Design the body of the push-button drain under a compressed-air filter bowl. Depths are below the port axis, side distances from the bowl's upright axis.

It hangs through Ø8.2 holes in the bowl's floor (128 to 133.5 mm) and the guard's floor (133.5 to 135.3 mm). An M8 × 0.75 nut, 2.5 mm thick, pulls it up from inside the bowl. A 5.5 × 1.5 O-ring seals the bowl's hole. The guard has a slot 11.2 × 2.2 mm, left to right, against turning.

A plunger slides left to right at 140 mm, entering from the right. Its 2.8 × 1.2 O-ring shuts on a face 1.2 mm left. Its button O-ring, 1.8 × 1 on a Ø1.84 groove, sits 7.3 mm left and moves 1.4 mm inward. A Ø5 spring follows, and an acetal plug closes the bore 8 mm right.

Liquid leaves downward by a Ø6 spout ending at 147.1 mm. Leave no more than 3 mm of water on the floor. Pressure 1.0 MPa, proof 1.5 MPa, −5 to 60 °C; 120,000 a year.

Shank, valve barrel and spout are one acetal moulding, with a slide for each of its four bores. Acetal also lets the plug be welded on.

The barrel is Ø7.8 around a Ø5.8 bore. Its 1 mm wall carries 1.5 × 2.9 / 1 = 4.4 MPa at proof.

The bore steps down at the valve seat to a throat of about Ø3.9. The button's O-ring measures Ø3.84 on its groove, so it passes the throat uncut. A taper then leads it into a Ø3.5 bore, which squeezes it by about 16%. The spout branches off between the seat and this ring, so the ring holds no pressure while the valve is shut.

In the shank, a Ø2.4 cross hole at the level of the nut's top lets water in, which leaves about 2.5 mm on the floor. The groove for the bowl's O-ring leaves 1.2 mm for 1.5 mm cord, a 20% squeeze.

A Ø12 flange bears on the guard, and an 11 × 2 mm key stops the housing from turning while the nut is tightened.

The part in CadQuery (millimetres):

```python
"""Drain housing."""

from math import radians, tan
import cadquery as cq

AXIS_H = 147.1  # drain tip to port axis
GUARD_T = 1.8
GUARD_BOTTOM = -135.3
DRAIN_Z, DRAIN_R, DRAIN_FRONT, DRAIN_BACK = -140, 3.9, -8.5, 8
DRAIN_TOP, SPOUT_X, SHANK_R = -119, -3.2, 4
DRAIN_SEAT = -1.2
DRAIN_BORE = 2.9
THROAT_R = 1.98
BUTTON_BORE = 1.77
SHANK_RING_Z = -130.5
KEY_L = 11
KEY_W = 2
WEEP_D, WEEP_Z = 2.4, -124.5  # cross hole that empties the bowl
GLAND_W = 2


def lean(height, degrees=1):
    return abs(height) * tan(radians(degrees))


def gland(root, z):
    """The groove for an O-ring of 1.5 cord."""
    return (
        cq.Workplane("XY", origin=(0, 0, z - GLAND_W / 2))
        .circle(root + 1.5)
        .circle(root)
        .extrude(GLAND_W)
    )


def drain_key():
    """Keeps the drain housing from turning in the guard"""
    return (
        cq.Workplane("XY", origin=(0, 0, GUARD_BOTTOM))
        .rect(KEY_L, KEY_W)
        .extrude(GUARD_T - 0.2)
    )


def drain_bores():
    step, lead_in = SHANK_RING_Z - 3, SPOUT_X - 1.8
    barrel = (
        cq.Workplane("XZ", origin=(0, 0, DRAIN_Z))
        .polyline([
            (DRAIN_BACK, 0),
            (DRAIN_BACK, DRAIN_BORE),
            (DRAIN_SEAT, DRAIN_BORE - 0.1),
            (DRAIN_SEAT, THROAT_R),
            (lead_in + 0.7, THROAT_R - 0.03),
            (lead_in, BUTTON_BORE - lean(lead_in - DRAIN_FRONT, 0.6)),
            (DRAIN_FRONT, BUTTON_BORE),
            (DRAIN_FRONT, 0),
        ])
        .close()
        .revolve(360, (0, 0, 0), (1, 0, 0))
    )
    shank = (
        cq.Workplane("XZ")
        .polyline([
            (0, DRAIN_TOP),
            (1.6, DRAIN_TOP),
            (1.4, step),
            (1, step - 1),
            (0.9, DRAIN_Z),
            (0, DRAIN_Z),
        ])
        .close()
        .revolve(360, (0, 0, 0), (0, 1, 0))
    )
    spout = (
        cq.Workplane("XZ", origin=(SPOUT_X, 0, 0))
        .polyline([
            (0, -AXIS_H),
            (1.1, -AXIS_H),
            (1.1 - lean(DRAIN_Z + AXIS_H), DRAIN_Z),
            (0, DRAIN_Z),
        ])
        .close()
        .revolve(360, (0, 0, 0), (0, 1, 0))
    )
    return barrel, shank, spout


barrel = (
    cq.Workplane("YZ", origin=(DRAIN_FRONT, 0, DRAIN_Z))
    .circle(DRAIN_R)
    .extrude(DRAIN_BACK - DRAIN_FRONT)
)
shank = (
    cq.Workplane("XZ")
    .polyline([
        (0, DRAIN_Z),
        (3.4, DRAIN_Z),
        (3.4, GUARD_BOTTOM - 1.4),
        (6, GUARD_BOTTOM - 1.4),
        (6, GUARD_BOTTOM),
        (SHANK_R, GUARD_BOTTOM),
        (SHANK_R, DRAIN_TOP),
        (0, DRAIN_TOP),
    ])
    .close()
    .revolve(360, (0, 0, 0), (0, 1, 0))
    .faces(">Z")
    .edges()
    .fillet(0.5)
)
spout = (
    cq.Workplane("XY", origin=(SPOUT_X, 0, -AXIS_H))
    .circle(3)
    .extrude(DRAIN_Z + AXIS_H)
)
weep = (
    cq.Workplane("XZ", origin=(0, 0, WEEP_Z))
    .circle(WEEP_D / 2)
    .extrude(SHANK_R + 1, both=True)
)

housing = (
    barrel.union(shank)
    .union(spout)
    .union(drain_key())
    .cut(weep)
    .cut(gland(SHANK_R - 1.1, SHANK_RING_Z))
)
for bore in drain_bores():
    housing = housing.cut(bore)

result = housing
```
